Needed: the upright member for both rear corners of a mobile test station's frame, 40 a year, preferably one part for left and right.

Heights are from the post's lower end, sideways positions from its centreline.

- Stands between two 40 mm square rails, 809 mm apart face to face, and finishes flush with their sides.
- Rear face: a removable panel is held by M5 screws at 52, 382 and 712 mm, on the centreline. The panel comes off for service.
- Side face, at one corner only: a push bar's bracket is held by an M8 screw at 749 mm, 5 mm forward of the centreline. The screw goes in from inside the cabinet; its head is Ø13.
- The M8 screw pulls with up to 1,200 N. The post also carries 600 N downward.

S235 square tube, 40 x 40 x 3, is sawn to 809 mm and welded between the rails. The downward load is nothing to it: 600 N on about 420 mm² is 1.4 MPa.

A 3 mm wall is thin for M5 threads that are used at every service. The rear wall therefore has three Ø7 holes for steel rivet nuts.

The bracket's screw must clamp one wall only, or it would squeeze the tube. The outer wall has a Ø9 hole, and the wall opposite a Ø15 hole that lets the head through. Taking that wall as a strip 40 mm long, less the hole, held at both sides, 1,200 x 37 / 8 = 5,550 N mm on 46.5 mm³ gives about 120 MPa, half the yield.

Both posts get all the holes. The bracket's pair goes unused at one corner, but one part serves both.

CAD program (build123d, mm):

```python
"""Rear post. z = 0 is its mid-length, +x its rear and -y the bracket's side. UNDER, TOP, FLOOR, REAR_SCREWS and BRACKET_Z are heights above the ground; the post's lower end stands at 178."""

from build123d import *

HALF_X = 372
UNDER = 128
TOP = 1030
SHEET = 2
WORKTOP = 3
TUBE, TUBE_WALL, TUBE_R = 40, 3, 6  # welded frame
PAD = (100, 110, 10)
IN_X = HALF_X - SHEET
RAIL_X = IN_X - TUBE / 2
FLOOR = UNDER + PAD[2] + TUBE
POST_LENGTH = TOP - WORKTOP - TUBE - FLOOR
REAR_SCREWS = (230, 560, 890)
RIVET_NUT_HOLE = 7
BAR_X = 73
BRACKET_SPAN = 544
BRACKET_Z = 927
CLEAR = {2: 2.2, 3: 3.4, 4: 4.5, 5: 5.5, 6: 6.6, 8: 9}
X = Vector(1, 0, 0)
Y = Vector(0, 1, 0)
DOWN = (Align.CENTER, Align.CENTER, Align.MAX)


def facing(point, way, across=None):
    """A place whose z points along way."""
    way = Vector(way)
    return Plane(point, across or (Y if abs(way.X) > 0.9 else X), way).location


def holes(face, spots, diameter, depth):
    """Flat-ended holes into the face, at spots (u, v) on it."""
    with Locations(face), Locations(*spots):
        Cylinder(diameter / 2, depth, align=DOWN, mode=Mode.SUBTRACT)


def side(y, way=-1):
    """The face at y that looks toward -y, where u and v are x and z, or toward +y, where they are x and -z."""
    return facing((0, y, 0), Y * way)


def front(x, way=1):
    """The face at x that looks toward +x, where u and v are y and z, or toward -x, where they are y and -z."""
    return facing((x, 0, 0), X * way)


def flipped(spots):
    return [(u, -v) for u, v in spots]


def square_tube(length):
    """A sawn length along z, about its middle."""
    with BuildSketch() as section:
        RectangleRounded(TUBE, TUBE, TUBE_R)
        RectangleRounded(TUBE - 2 * TUBE_WALL, TUBE - 2 * TUBE_WALL, TUBE_R - TUBE_WALL, mode=Mode.SUBTRACT)
    extrude(section.sketch, length / 2, both=True)


middle = FLOOR + POST_LENGTH / 2
with BuildPart() as post:
    square_tube(POST_LENGTH)
    holes(front(TUBE / 2), [(0, z - middle) for z in REAR_SCREWS], RIVET_NUT_HOLE, TUBE_WALL)
    bracket = [(BAR_X + BRACKET_SPAN / 2 - RAIL_X, BRACKET_Z - middle)]
    holes(side(-TUBE / 2), bracket, CLEAR[8], TUBE_WALL)
    holes(side(TUBE / 2, 1), flipped(bracket), 15, TUBE_WALL)  # lets the screw's head through

result = post.part
```
